The tail of a demolition machine needs a cover over its motor and oil cooler. With the slew axis and the deck's top as datum, the deck ends 925 mm back and 650 mm to each side, with corners of 320 mm radius. The frame inside reaches 892 mm back. Two side hoods start 630 mm back, or about 555 mm near the deck, and overlap the cover; their inner faces are 644 mm to each side, lean inward from 622 mm up, and meet a roof at 811 mm. Two threaded lugs stand 250 mm to each side, 24 mm up, with their faces 913 mm back. The cooler sits 467 to 757 mm up and has a 256 mm fan. It gets knocks, spray and dust; 80 a year.

A large curved shell at 80 a year suits thermoforming: one tool, and no welding of double curves. I choose 6 mm ABS, which takes knocks and paint.

The shell is 640 mm to each side at the corners, 644 mm at its front edge, and ends 919 mm back, so it follows the deck's corners and slips under the hoods. It runs forward to 532 mm at the roof, about 100 mm under them; near the deck the overlap shrinks to 1 or 2 mm. The walls lie 1.5° or more off the direction of pull, so the shell leaves its tool.

Two bands, sunk 9 mm, stiffen the broad rear face. Twenty slots of 270 × 26 mm are routed after forming. Eight of them lie at the cooler's height and open about 55,500 mm², against 51,500 for the fan. Two 20 mm holes take steel sleeves, so the bolts don't crush the plastic. The shell's lower edge is trimmed level, 2 mm above the deck, and leaves 12 mm of plastic under these holes. Trimmed along the pull, it would rise to 10 mm at the back and leave only 4 mm, which a knock can tear out. A weld more than 2 mm high behind the lugs would hold the shell off, so I ask the deck's designer to weld them on their other three sides only.

The part in FreeCAD (millimetres):

```python
"""Rear cover. From the slew axis x points forward and y to the left; the deck's top is at z = 758."""

import math
import FreeCAD as App
import Part
from FreeCAD import Vector


def polar(radius, angle, centre=(0, 0)):
    return (centre[0] + radius * math.cos(math.radians(angle)), centre[1] + radius * math.sin(math.radians(angle)))


def bearing(a, b):
    return math.degrees(math.atan2(b[1] - a[1], b[0] - a[0]))


def grid(xs, ys):
    return [(x, y) for x in xs for y in ys]


def box(x0, x1, y0, y1, radius=0):
    return [(x0, y0, radius), (x1, y0, radius), (x1, y1, radius), (x0, y1, radius)]


AFT = Vector(-1, 0, 0)
LEFT = Vector(0, 1, 0)
RIGHT = Vector(0, -1, 0)
ABOVE = Vector(0, 0, 1)
BELOW = Vector(0, 0, -1)
THROUGH = 2000  # the reach of a cut that goes through all
PEDESTAL_TOP = 658
FLANGE_T = 25
RING_SEAT = 3
RING_Z = PEDESTAL_TOP + FLANGE_T - RING_SEAT
RING_H = 46
RING_STEP = 10
DECK_T = 25
DECK_Z = RING_Z + RING_STEP + RING_H - RING_SEAT + DECK_T
BODY_HALF = 650
BODY_REAR = -925
BODY_TOP = 1575
TAIL_R = 320
COVER_BOLT_Z = 782
TAIL_YS = (-250, 250)
COVER_T, RIM_R, CREASE_Z, SHOULDER_IN = 6, 35, 1380, 48
TAIL_FRONT = -532
COVER_LOW = DECK_Z + 2
SPACER_D = {8: 16, 10: 20, 16: 24}
TAIL_TILT = 88.5  # about y
TAIL_TOE = 3


def turn_at(before, corner, after):
    return (bearing(corner, after) - bearing(before, corner) + 180) % 360 - 180


def rounded(corners):
    """The face inside corners (point, radius)."""
    rounds, edges = [], []
    for (before, _), (corner, radius), (after, _) in zip(corners[-1:] + corners[:-1], corners, corners[1:] + corners[:1]):
        a = (before - corner).normalize()
        b = (after - corner).normalize()
        half_turn = (math.pi - a.getAngle(b)) / 2
        reach = radius * math.tan(half_turn)
        middle = corner + (a + b).normalize() * (radius / math.cos(half_turn) - radius)
        rounds.append((corner + a * reach, middle, corner + b * reach, radius))
    for (start, middle, end, radius), following in zip(rounds, rounds[1:] + rounds[:1]):
        if radius:
            edges.append(Part.Arc(start, middle, end).toShape())
        edges.append(Part.LineSegment(end, following[0]).toShape())
    return Part.Face(Part.Wire(edges))


def beside(path, distance):
    """The open path (x, y, radius) moved to its left."""
    moved = [(*polar(distance, bearing(*path[:2]) + 90, path[0]), 0)]
    for before, corner, after in zip(path, path[1:], path[2:]):
        turn = turn_at(before, corner, after)
        point = polar(distance / math.cos(math.radians(turn / 2)), bearing(before, corner) + 90 + turn / 2, corner)
        moved.append((*point, corner[2] - distance * math.copysign(1, turn)))
    return moved + [(*polar(distance, bearing(*path[-2:]) + 90, path[-1]), 0)]


def flank(half, top, ribs=()):
    """The cover's section from its low edge to the roof: upright to the crease, then leaning in."""
    # the low edge is level, not along the pull: this leaves 12 mm under the bolts' holes
    return [(half, COVER_LOW, 0), *ribs, (half, CREASE_Z, 150), (half - SHOULDER_IN, top, RIM_R), (0, top, 0)]


def pull(tilt):
    """The way in which a cover leaves its tool, and along which its slots are routed."""
    return App.Rotation(LEFT, tilt).inverted().multVec(ABOVE)


def tail():
    """The skin of the rear cover, which lies under the hoods."""
    radius = TAIL_R - COVER_T
    centre = Vector(BODY_REAR + TAIL_R, BODY_HALF - TAIL_R - 4, 0)
    top = BODY_TOP - COVER_T
    ribs = [(radius - sunk, z, 20) for sunk, z in ((0, 845), (9, 870), (9, 1145), (0, 1170), (0, 1255), (9, 1280), (9, 1315), (0, 1340))]
    outside = flank(radius, top, ribs)
    inside = beside(outside, COVER_T)
    section = rounded([(centre + AFT * x + ABOVE * z, r) for x, z, r in outside + inside[::-1]])

    rear = section.extrude(RIGHT * (2 * centre.y))
    corner = section.revolve(centre, BELOW, 90 - TAIL_TOE)
    side = section.rotated(centre, BELOW, 90 - TAIL_TOE).extrude(Vector(*polar(160, TAIL_TOE), 0))
    roof = Part.makeBox(160, 2 * (centre.y + 20), COVER_T, Vector(centre.x, -centre.y - 20, top - COVER_T))
    others = [part.mirror(Vector(0, 0, 0), LEFT) for part in (corner, side)]
    return rear.multiFuse([corner, side, roof] + others).removeSplitter()


def tail_vents():
    return [box(y, y + 270, z, z + 26, 10) for y in (-285, 15) for z in (900, 950, 1000, 1050, 1095, 1200, 1358, 1405, 1445, 1485)]


way = pull(TAIL_TILT)
shell = tail()
shell = shell.cut(Part.makeCylinder(THROUGH, THROUGH, Vector(TAIL_FRONT, 0, BODY_TOP), way * -1))
vents = [rounded([(Vector(BODY_REAR, y, z), r) for y, z, r in vent]).extrude(way * -70) for vent in tail_vents()]
shell = shell.cut(vents)
holes = [
    Part.makeCylinder(SPACER_D[10] / 2, 2 * THROUGH, Vector(-THROUGH, y, z), Vector(1, 0, 0))
    for y, z in grid(TAIL_YS, [COVER_BOLT_Z])
]
shell = shell.cut(holes)

result = shell
Part.show(result)
```
